A vacuum chamber must be set square to its door at assembly, then locked. It stands on four of these screws, so we need 400 a year.

Heights count from the steel deck on which the screw stands. The chamber's foot is a stainless plate 4 mm thick with an M16 × 1 thread; its underside is normally at 5 mm and must go 3 mm up or down. An M5 screw comes down through your part into a fixed nut in the deck, with a washer 18 mm across under its head, and clamps your part to the deck. Before that, the chamber must be free to slide 2.5 mm each way about the M5 screw.

The chamber's wall rises 10 mm from the screw's axis, so all setting is done from above. Chamber and load weigh about 20 kg, or 50 N a screw. Front and rear screws are 130 mm apart; the door's seal is 240 mm high.

One hole does two jobs here. A hexagon of 10.1 mm runs right through: a 10 mm key turns the screw from above, and the M5 screw then passes through with 2.5 mm to spare on each side. The 18 mm washer still covers the hexagon's corners when the chamber is slid fully over.

The screw is 13 mm long. With the foot at its highest, the plate's top is at 5 + 3 + 4 = 12 mm, so the washer always lands on the screw and never on the foot. Clamping therefore doesn't pull on the thread that sets the height.

With a pitch of 1 mm, a twelfth of a turn on the front pair moves the seal's top against its bottom by 0.083 × 240 / 130 = 0.15 mm, which is fine enough to set by feel.

I turn it from brass bar, because stainless on stainless would gall in the foot's fine thread. The hexagon is broached. Both ends are chamfered to start the thread.

CAD program (OpenSCAD, mm):

```openscad
// Levelling screw.
// A hexagon key turns it from above; the chamber's screw then passes through it, and locks it on the deck.

$fn = 96;

FINE = 1;
SLIP = 0.1;
LEVELLER_D = 16;
LEVELLER_L = 13;
LEVELLER_KEY = 10;
eps = 0.01;

module hexagon(flats) {
    circle(r = flats / 2 / cos(30), $fn = 6);
}

// A disc with both rims chamfered.
module chamfered_disc(d, h, c) {
    rotate_extrude()
        polygon([
            [0, 0],
            [d / 2 - c, 0],
            [d / 2, c],
            [d / 2, h - c],
            [d / 2 - c, h],
            [0, h]
        ]);
}

module levelling_screw() {
    difference() {
        chamfered_disc(LEVELLER_D, LEVELLER_L, 0.7 * FINE);
        translate([0, 0, -eps])
            linear_extrude(LEVELLER_L + 2 * eps)
                hexagon(LEVELLER_KEY + SLIP);
    }
}

levelling_screw();
```
